Between the two clamped halves of a 1,310 mm slot die goes a spacer that holds them 0.5 mm apart and seals the joint behind the liquid at 10 bar. Datum is the rear edge of the clamping face, at mid-length. The manifold's rear wall lies 42 forward in the middle and runs straight to 58 at each end. A feed slot 22 wide opens into it, from 13 to 51 forward. M12 bolts pass through, 17 a side, from 30.5 forward and 26 out, each 1 further forward and 37.5 further out. M10 jack screws press on the lower half at 28 forward, 82 and 607 out. Two 6 mm dowels stand 10 forward, 450 out. The liquid is solvent-based, and the spacer is lifted out for cleaning. Thirty a year.

The thickness is the gap, so it comes from rolled 0.5 mm strip and no machining touches the faces. 316L resists the liquid, and a laser cuts the outline and holes in one go. The burr is then stoned off flush along every cut edge, since it would hold the halves apart and cut the hands that lift the shim out.

The front edge follows the manifold's rear wall exactly. Short of it, liquid would sit in a 0.5 mm crevice; past it, the edge would hang in the flow. About 4 mm of metal remains between the bolt holes and that edge at the narrowest, and the bolts press hardest there, which makes the seal. The feed slot is cut right through the front edge.

Bolt holes are 13.5 mm and jack holes 11 mm, so neither bolts nor jack screws touch the shim. Location is left to the dowels: a 6.2 mm hole at one, and at the other a slot 8 mm long, so that a difference in length over 900 mm cannot buckle the foil.

The part in CadQuery (millimetres):

```python
"""Body shim. x counts from the die's rear face, 50 mm behind the brief's datum."""

import cadquery as cq

HALF = 655
GAP = 0.5
PITCH = 37.5
SIDES = NEAR, FAR = -1, 1
CLEAR = {4: 4.5, 5: 6, 6: 6.6, 8: 9, 10: 11, 12: 13.5}  # clearance holes by screw size
INLET_X = 74
INLET_D = 22
THROAT_L = 16
MANIFOLD_X = 92
MANIFOLD_SWEEP = 16
STEP_X = 50
BOLT_X = 80.5
BOLT_Y = 26
BOLT_STEP = 1
DOWEL_D = 6
SHIM_HOLE, SHIM_SLOT = DOWEL_D + 0.2, 8  # the body shim has a hole for the near dowel and a slot for the far one


def mirrored(points):
    return [(x, side * y) for x, y in points for side in SIDES]


BOLTS = [(BOLT_X + k * BOLT_STEP, BOLT_Y + k * PITCH) for k in range(17)]  # the row follows the manifold
JACKS = [(78, 82), (78, 607)]
DOWELS = [(60, 450)]


def hanger(apex_x, straight_x):
    """Plan of the strip between the coat hanger's V and a straight edge."""
    return [(apex_x + MANIFOLD_SWEEP, HALF), (apex_x, 0), (apex_x + MANIFOLD_SWEEP, -HALF), (straight_x, -HALF), (straight_x, HALF)]


shim = (
    cq.Workplane("XY")
    .polyline(hanger(MANIFOLD_X, STEP_X))
    .close()
    .extrude(GAP)
    .faces(">Z")
    .workplane(origin=(0, 0, GAP))
    .pushPoints([(INLET_X + THROAT_L / 2, 0)])
    .slot2D(THROAT_L + INLET_D, INLET_D)
    .cutBlind(-GAP)
    .pushPoints(mirrored(BOLTS))
    .hole(CLEAR[12])
    .pushPoints(mirrored(JACKS))
    .hole(CLEAR[10])
    .pushPoints([(x, NEAR * y) for x, y in DOWELS])
    .hole(SHIM_HOLE)
    .pushPoints([(x, FAR * y) for x, y in DOWELS])
    .slot2D(SHIM_SLOT, SHIM_HOLE, 90)
    .cutBlind(-GAP)
)

result = shim
```
